Keep fingers out of a lift's gear train, and its grease in. The gears lie on a flat base plate; its top is the height datum, and the middle of the large gear is the origin.

- The gears fill the heights from 3 to 19 mm. The large one is 304 mm across; five of 104 mm stand at (±120, ±160) and (200, 0).
- Over the four at (±120, ±160), 62 mm nut flanges come down to 23 mm.
- At (200, 0) a 30 mm washer and a screw head reach 27.3.
- In the middle, screw heads on an 84 mm circle reach 25, and a 64 mm camera goes higher.
- Guide posts with 32 mm collars stand at (±80, ±232), on 58 mm flanges 8 mm high.
- Four M6 posts, 25 mm high, stand at (−165, ±70) and (190, ±90).
- A moving plate comes down to 31 mm.

The mesh at (150, 0) must be greased in service. 400 a year.

The space between the gears at 19 mm and the moving plate at 31 asks for a flat lid with a bent edge. I use 1.5 mm DC01, laser-cut and folded. The crown lies on the four posts, from 25 to 26.5 mm.

Its outline has eight straight sides, because each side carries a folded skirt. It runs to x = −178 and 256 and to y = ±218, so the outermost teeth keep 4 to 6 mm. The skirts are 24 mm deep and end 1 mm above the base, too narrow for a finger.

Everything that rises through the crown gets its own hole: 66 mm for the nuts, 100 in the middle, 34 for the washer. The nuts keep 2 mm all round when they are down. When they are up, a finger fits through these holes, so work under the raised plate needs the drive switched off. The skirt is notched for the guide posts and, lower down, for their flanges. An 8 mm hole over the mesh at (150, 0) takes the grease nozzle.

The model, in build123d:

```python
"""Gear cover. Its skirt shuts the gears in, down to the lift base; the crown's underside is at z = 0."""

import math
from build123d import *

SCREW_X = 120
SCREW_Y = 160
MODULE = 2
GEAR_TEETH = 150
PINION_TEETH = 50
CENTRES = MODULE * (GEAR_TEETH + PINION_TEETH) / 2
PINION_WASHER = (6.6, 30, 5)
GEAR_HUB_SHOULDER = 108
NUT_FLANGE = (62, 10)
GUIDE_X = 80
GUIDE_Y = 232
GUIDE_COLLAR_D = 32
GUIDE_FLANGE = (58, 8)
COVER_T, COVER_SPACER, COVER_GAP, COVER_RELIEF, GREASE_HOLE = 1.5, 25, 1, 3, 8
COVER_X, COVER_Y, COVER_FRONT, COVER_NOSE, COVER_CORNER = 178, 218, 256, 45, 33  # inside its skirt
COVER_SCREWS = [(x, s * y) for x, y in ((-165, 70), (190, 90)) for s in (1, -1)]
CLEAR = {3: 3.4, 4: 4.5, 5: 5.5, 6: 6.6, 8: 9, 10: 11, 12: 13.5}
UNDER = (Align.CENTER, Align.CENTER, Align.MAX)
SIDES = (1, -1)  # left, right


def corners(x, y):
    return [(x, y), (-x, y), (-x, -y), (x, -y)]


SCREWS = corners(SCREW_X, SCREW_Y)
GUIDES = corners(GUIDE_X, GUIDE_Y)


def outline(points, plane=Plane.XY):
    """A closed outline through (x, y) or (x, y, corner radius)."""
    turning = sum(a[0] * b[1] - b[0] * a[1] for a, b in zip(points, [*points[1:], points[0]]))
    with BuildSketch() as s:
        Polygon(*[p[:2] for p in points[:: 1 if turning > 0 else -1]], align=None)
        for r in sorted({p[2] for p in points if len(p) > 2}):
            fillet([v for v in s.vertices() if any(p[2:] == (r,) and math.dist(p[:2], (v.X, v.Y)) < 1e-6 for p in points)], r)
    return plane * s.sketch


def strip(points, t, r, plane):
    """The section of a sheet with square bends; the points lie on one face, and the sheet to the left of it."""
    ways = [(Vector(b) - Vector(a)).normalized() for a, b in zip(points, points[1:])]
    near, far = [], []
    for p, a, b in zip(points, [None, *ways], [*ways, None]):
        across = sum((Vector(-w.Y, w.X) for w in (a, b) if w is not None), Vector()) * t
        radii = ((), ()) if a is None or b is None else ((r + t,), (r,)) if a.cross(b).Z > 0 else ((r,), (r + t,))
        near.append((*p, *radii[0]))
        far.append((p[0] + across.X, p[1] + across.Y, *radii[1]))
    return outline(near + far[::-1], plane)


def holes(places, d, depth=None):
    """Holes along -z of each place; without a depth, right through."""
    with Locations(*places):
        if depth:
            Cylinder(d / 2, depth, align=UNDER, mode=Mode.SUBTRACT)
        else:
            Hole(d / 2)


t, depth = COVER_T, COVER_SPACER - COVER_GAP
left = [(COVER_FRONT, COVER_NOSE), (COVER_X, COVER_Y), (COVER_CORNER - COVER_X, COVER_Y), (-COVER_X, COVER_Y - COVER_CORNER)]
rim = [Vector(x, s * y) for s in SIDES for x, y in left[::s]]
sides = [(Plane(a, (b - a).cross(Vector(0, 0, 1)), a - b), (b - a).length) for a, b in zip(rim, rim[1:] + rim[:1])]  # x outward, y up
skirts = [(strip([(-2 * COVER_RELIEF, 0), (0, 0), (0, -depth)], t, t, side.offset(-COVER_RELIEF)), length - 2 * COVER_RELIEF) for side, length in sides]
with BuildPart() as p:
    with BuildSketch():
        Polygon(*rim, align=None)
        offset(amount=-COVER_RELIEF, kind=Kind.INTERSECTION)
    extrude(amount=t)
    for (skirt, length), (side, _) in zip(skirts, sides):
        extrude(skirt, amount=length, dir=-side.z_dir)
    with Locations(*GUIDES):  # gaps in the skirt for the guide posts, and for their bushes' flanges
        Box(GUIDE_COLLAR_D + 4, GUIDE_COLLAR_D + 10, 2 * depth + t, mode=Mode.SUBTRACT)
        with Locations((0, 0, GUIDE_FLANGE[1] + COVER_GAP - COVER_SPACER)):
            Box(GUIDE_FLANGE[0], GUIDE_FLANGE[0], depth, align=UNDER, mode=Mode.SUBTRACT)
    for points, d in ((SCREWS, NUT_FLANGE[0] + 4), ([(0, 0)], GEAR_HUB_SHOULDER - 8), ([(CENTRES, 0)], PINION_WASHER[1] + 4), ([(MODULE * GEAR_TEETH / 2, 0)], GREASE_HOLE), (COVER_SCREWS, CLEAR[6])):
        holes(points, d)

result = p.part
```
